Two jaws of a small gripper are tied together by a pinion between two racks, and this is the rack, 8,000 a year. The pinion has 12 teeth of module 0.7 at 25°, is 3.4 mm wide, and rolls 4 mm to either side of the rack's middle, 5.8 mm at a soft stop. The rack lies in an aluminium jaw, in a round-ended pocket 24 mm long, 3.5 wide and 3.4 deep, whose toothed side lies 3.5 mm from the pinion's axis; it is bonded there, but the pocket's ends should carry the load. A mesh carries up to 85 N in the grip and an estimated 510 N when one finger hits the work first, for two million cycles with grease.

The blow decides the material: 510 N on teeth of module 0.7 needs hardened steel. The outline is the same all through the height, so it can be pressed from powder along the teeth, sintered and hardened, with no tooth cutting. At 8,000 a year that repays the die.

The rack is 0.12 mm smaller than its pocket in length and width, which leaves room for the bond and for setting the teeth in a jig. Its full-round ends key into the pocket, so the adhesive does not carry the push alone.

Eight gaps at a pitch of 2.2 mm cover 17.6 mm, enough for the pinion's 5.8 mm to either side and the neighbouring teeth in mesh. The roots have 0.21 mm fillets, and 1.9 mm of solid back remains behind them. At 3.3 mm high, the rack stays 0.1 mm below the pocket's rim. I expect the tooth root to work near its fatigue limit in the blow, so that is the first thing to test.

CAD program (CadQuery, mm):

```python
"""Rack."""

import math
import cadquery as cq

MODULE = 0.7
PRESSURE_ANGLE = 25
BACKLASH = 0.03
RACK_L, RACK_W, RACK_H, RACK_GAPS, RACK_PLAY = 24, 3.5, 3.3, 8, 0.12


def tan(degrees):
    return math.tan(math.radians(degrees))


def rack():
    """The rack: teeth toward +y, with a tooth in the middle, and round ends that key it into the jaw."""
    pitch, line = math.pi * MODULE, RACK_W / 2 - MODULE
    half = lambda rise: pitch / 4 + BACKLASH / 2 + rise * tan(PRESSURE_ANGLE)
    gap = (
        cq.Workplane("XY")
        .polyline([
            (half(-1.25 * MODULE), line - 1.25 * MODULE),
            (half(MODULE), line + MODULE),
            (-half(MODULE), line + MODULE),
            (-half(-1.25 * MODULE), line - 1.25 * MODULE),
        ])
        .close()
        .extrude(RACK_H)
        .edges("|Z").edges("<Y")
        .fillet(0.3 * MODULE)
    )
    return (
        cq.Workplane("XY")
        .slot2D(RACK_L - RACK_PLAY, RACK_W - RACK_PLAY)
        .extrude(RACK_H)
        .rarray(pitch, 1, RACK_GAPS, 1)
        .cutEach(lambda loc: gap.val().moved(loc))
    )


result = rack()
```
